- Carries a 1 kg camera on one side of a turret and tilts it ±90°. Two leads, 2.8 and 2.6 mm thick, run through it.
- Camera wall: 4 mm plate with a 33 mm hole. On its inner side is a recess 46 mm across and 1 deep, with four M3 threads on a 19.5 mm radius.
- Distances toward the turret, from a datum 2 mm inside the camera's inner wall face:
  - 3.5 to 7.5: seal for a 20 mm shaft.
  - 9 to 14 and 20 to 25: bearings, 17 mm bore, with a spacer between their inner rings.
  - 25 to 39.3: thrust collar and worm wheel, 10 mm bore; clutch plates and flag with 10.2 mm D-holes, flat 4.4 mm off centre, from 28 on. Two nested disc springs before the flag, 10.2 mm bore, press the stack together with 400 N.
  - 39.3 to 44.3: M10 × 0.75 nut.
  - 47 to 51: grommet, fixed to the turret, that holds both leads at the shaft's axis.
- A polymer bush, 8 mm outside, 6 inside and 4 long, guards the leads at the camera end.
- Worst twist 1 N·m. Make 130 a year.

The leads decide the core: side by side they need 5.4 mm. The bore is 6.5 mm, with an 8 mm seat for the bush at the camera end. The bush's 6 mm hole at this end, and the grommet beyond the other, keep the leads off the metal as the shaft turns.

That leaves 1.75 mm of wall in the 10 mm stem, about 1.3 mm under its thread and 1 mm behind its flat. 7075 is a strong, light choice for such a thin threaded tube. The part is turned, then the flat and screw holes are cut.

The flange is 45.95 mm across and 3 thick. It fits the recess from inside the camera, which centres it, and four M3 screws hold it. The shaft passes out through the plate.

From there the diameters step down in order of assembly: 20 mm for the seal, 17 for the bearings, 10 for the clutch. The bearing seat stops 0.5 mm short of the second bearing's face, so the nut clamps the bearings' inner rings, and the spacer between them, through the thrust collar. The flat, 4.3 mm off centre, turns the plates and flag with the shaft.

CAD program (CadQuery, mm):

```python
"""Tilt shaft. z points toward the turret; the brief's datum is the flange's free face, at z = -18."""

import cadquery as cq

CLEAR = {2: 2.4, 2.5: 2.9, 3: 3.4, 4: 4.5, 5: 5.5, 6: 6.6}
EDGE = 0.4

FACE = 6
MESH_Z = 14.5
BEARING_ID = 17
BEARING_W = 5
BEARING_ZS = (-9, 2)
SHOULDER_D = 20
BEARINGS_TOP = BEARING_ZS[1] + BEARING_W
STEM_D, STEM_FLAT, STEM_END = 10, 4.3, 28
PLATE_T = 1.5
WHEEL_Z = MESH_Z - FACE / 2
PLATE_ZS = (WHEEL_Z - PLATE_T, WHEEL_Z + FACE)
FLAT_FROM = PLATE_ZS[0] - 0.5
SHAFT_FLANGE_Z, SHAFT_FLANGE_T = -18, 3
TILT_FLANGE_D, TILT_BOLT_R, TILT_BOLT_ANGLES, CABLE_BORE = 46, 19.5, (45, 135, 225, 315), 6.5
BUSH_OD = 8
BUSH_L = 4

flange_r = (TILT_FLANGE_D - 0.05) / 2
flange_top = SHAFT_FLANGE_Z + SHAFT_FLANGE_T
shoulder_r = SHOULDER_D / 2
bearing_r = BEARING_ID / 2
bearing_end = BEARINGS_TOP - 0.5
stem_r = (STEM_D - 0.02) / 2
bush_r = BUSH_OD / 2
bush_end = SHAFT_FLANGE_Z + BUSH_L
cable_r = CABLE_BORE / 2
bore_lead = (bush_r - cable_r) / 2

# (r, z) points; free edges get a lead-in
outside = [
    (flange_r - EDGE, SHAFT_FLANGE_Z),
    (flange_r, SHAFT_FLANGE_Z + EDGE),
    (flange_r, flange_top - EDGE),
    (flange_r - EDGE, flange_top),
    (shoulder_r, flange_top),
    (shoulder_r, BEARING_ZS[0] - EDGE),
    (shoulder_r - EDGE, BEARING_ZS[0]),
    (bearing_r, BEARING_ZS[0]),
    (bearing_r, bearing_end - EDGE),
    (bearing_r - EDGE, bearing_end),
    (stem_r, bearing_end),
    (stem_r, STEM_END - EDGE),
    (stem_r - EDGE, STEM_END),
]
inside = [
    (bush_r + EDGE, SHAFT_FLANGE_Z),
    (bush_r, SHAFT_FLANGE_Z + EDGE),
    (bush_r, bush_end),
    (cable_r + bore_lead, bush_end),
    (cable_r, bush_end + bore_lead),
    (cable_r, STEM_END - EDGE),
    (cable_r + EDGE, STEM_END),
]

shaft = (
    cq.Workplane("XZ")
    .polyline(outside + inside[::-1])
    .close()
    .revolve(360, (0, 0, 0), (0, 1, 0))
)

stem_flat = (
    cq.Workplane("XY")
    .box(STEM_D - STEM_FLAT, STEM_D, STEM_END - FLAT_FROM, centered=(False, True, False))
    .translate((STEM_FLAT, 0, FLAT_FROM))
)

holes = (
    cq.Workplane("XY", origin=(0, 0, SHAFT_FLANGE_Z))
    .polarArray(TILT_BOLT_R, TILT_BOLT_ANGLES[0], 360, len(TILT_BOLT_ANGLES))
    .circle(CLEAR[3] / 2)
    .extrude(SHAFT_FLANGE_T)
)

result = shaft.cut(stem_flat).cut(holes)
```
